Customers on windy terraces will want to bolt the heater down. This part ties one leg to the ground, hidden on the leg's inner side.

Datum: the floor, and the leg's flat back. The back leans 5.6° from vertical, over the space where you work. It has 36 mm of clear width between two wings. An M5 thread sits in it 38 mm above the floor, and the thread's flange stands 1 mm proud of the back. The ground fixing is an M6 anchor.

The customer fixes this part to the ground first, then stands the leg against it and screws it on. The heater's weight must stay on its feet.

With the heater pushed at head height, one leg pulls upward with 82 N. Expect rain and wet paving. Three go with each heater, 60,000 a year.

An angle does the job: a sole for the anchor and an upright for the leg. It is 2 mm DC01 steel, made in a progressive die and zinc plated against the wet.

The upright is bent through 95.6°, so it lies parallel to the leaning back. It is 22 mm wide, which fits between the wings, and its flat is 44 mm long. A slot 5.5 mm wide clears the M5 screw.

The sole is 17 mm long with rounded corners, and its 7 mm hole clears the M6 anchor. The hole lies close to the upright, about 11 mm from its middle, to keep the lever short. With 82 N, the section through the hole sees 82 × 11 / 10 mm³ = 90 N/mm², which soft steel carries.

With the leg on its foot and the screw in the slot's middle, the sole hangs 1 mm up, so the feet bear the weight. Fixed first, it lies flat on the ground, and the slot's middle sits 1 mm below the leg's thread. A round 5.5 mm hole would give the M5 screw only 0.25 mm of play and miss by 0.75 mm, and no packing goes with the heater. So the slot is 8.5 mm long up the upright. That gives the screw 1.75 mm each way, and the leg still stands on its foot. Should the screw slip under the 82 N, the slot's end stops the leg after 0.75 mm.

CAD program (OpenSCAD, mm):

```openscad
// Ground bracket. Its sole is anchored to the ground, and then the leg is screwed to it.
//
// z = 0 is the sole's underside, drawn 1 mm above the floor. y = 0 is where the bend starts;
// y points to the leg, whose flat back passes 5 mm from the bend axis.

$fn = 96;
eps = 0.01;

LEAN = 5.6; // of each leg
LEG_BACK = 35; // to the leg's flat back, from the leaning line where two faces of the heater meet
GROUND_SCREW = 42; // up that line from the floor, to the M5 thread; 38 above the floor

// a bracket behind each leg, for an M6 ground anchor
GROUND_T = 2;
GROUND_GAP = 1;
GROUND_SOLE = 17;
GROUND_H = 44;
ANCHOR_AT = 8;
ANCHOR_HOLE = 7;

RIVET_NUT_HEAD = 1;
M5_CLEAR = 5.5;
SCREW_SLOT = 8.5; // length up the upright, as the sole is fixed GROUND_GAP lower than drawn
TAB_W = 22;

BEND_Z = 2 * GROUND_T; // bend axis, for an inside radius of GROUND_T

// From the start of the flat, up along it, to the leg's screw
SCREW_AT = GROUND_SCREW
    - (GROUND_GAP + 2 * GROUND_T) / cos(LEAN)
    - (LEG_BACK + RIVET_NUT_HEAD + 2 * GROUND_T) * tan(LEAN);

// Outline along +y with rounded far corners, reaching eps into the bend
module tab(length, r) {
    hull() {
        translate([-TAB_W / 2, -eps])
            square([TAB_W, eps]);
        for (side = [-1, 1])
            translate([side * (TAB_W / 2 - r), length - r])
                circle(r);
    }
}

module sole() {
    linear_extrude(GROUND_T)
        difference() {
            mirror([0, 1])
                tab(GROUND_SOLE, 8);
            translate([0, -ANCHOR_AT])
                circle(d = ANCHOR_HOLE);
        }
}

module bend() {
    translate([0, 0, BEND_Z])
        rotate([0, 90, 0])
            rotate_extrude(angle = 90 + LEAN)
                translate([BEND_Z - GROUND_T, -TAB_W / 2])
                    square([GROUND_T, TAB_W]);
}

// The upright flat, drawn level and then turned about the bend axis
module flat() {
    translate([0, 0, BEND_Z])
        rotate([90 + LEAN, 0, 0])
            translate([0, 0, -BEND_Z])
                linear_extrude(GROUND_T)
                    difference() {
                        tab(GROUND_H, 5);
                        hull()
                            for (end = [-1, 1])
                                translate([0, SCREW_AT + end * (SCREW_SLOT - M5_CLEAR) / 2])
                                    circle(d = M5_CLEAR);
                    }
}

union() {
    sole();
    bend();
    flat();
}
```
